All cables and the air line from the control cabinet plug into the track at this part. It belongs on the outer face of a box beam whose underside is 187 mm above the floor; the beam's lower corner radius is 12 mm. The lines continue under the beam. Neighbouring feet leave 430 mm free along the beam.

It holds five sockets with M25 × 1.5 threads, 29 mm across flats, and three with M16 × 1.5 threads, 20 mm across flats, in one row 120 mm above the floor. An M6 earth screw is also needed. Someone will trip over a cable, so allow a 500 N pull on a socket. Fifty a year.

The sockets must sit below the beam so that their tails have free space behind. A flat plate, 310 × 160 × 8 mm, does this: its top 53 mm overlap the beam and are welded, the rest hangs down to 80 mm above the floor.

The sockets stand 28 to 36 mm apart, so the hexagons can turn past each other. The earth thread sits 13 mm above the lower edge.

With 8 mm the M25 × 1.5 threads get five turns. A 500 N pull acts 79 mm below the flat of the beam. The end sockets are the worst, 40 mm from the plate's edge: spread at 45°, the pull bends 40 + 79 = 119 mm of the width, 500 × 79 / (119 × 8² / 6) = 31 MPa, far below the 235 MPa yield of S235. The outline is laser-cut S235. Threads are cut after welding, so heat and spatter cannot spoil them.

The part in build123d (millimetres):

```python
"""Socket plate, seen from outside: y = 0 is its lower edge, 80 mm above the floor, z = 0 its face on the beam."""

from build123d import *

SOCKET_PLATE, SOCKET_PLATE_Y, SOCKET_PLATE_Z, SOCKET_Z = (310, 160, 8), 7060, 80, 120
SOCKETS = {"signals": 6945, "encoder": 6981, "servo power": 7017, "air": 7048, "arm signals": 7079, "arm power": 7115, "near limit": 7147, "far limit": 7175}
SOCKET_THREAD = {name: 16 if name == "air" or "limit" in name else 25 for name in SOCKETS}
BED_EARTH = (6975, 93)

with BuildPart() as plate:
    with BuildSketch():
        RectangleRounded(*SOCKET_PLATE[:2], 10, align=(Align.CENTER, Align.MIN))
        for name, y in SOCKETS.items():  # M25 and M16 x 1.5
            with Locations((SOCKET_PLATE_Y - y, SOCKET_Z - SOCKET_PLATE_Z)):
                Circle(SOCKET_THREAD[name] / 2, mode=Mode.SUBTRACT)
        with Locations((SOCKET_PLATE_Y - BED_EARTH[0], BED_EARTH[1] - SOCKET_PLATE_Z)):  # M6 for the earth lead
            Circle(6 / 2, mode=Mode.SUBTRACT)
    extrude(amount=SOCKET_PLATE[2])

result = plate.part
```
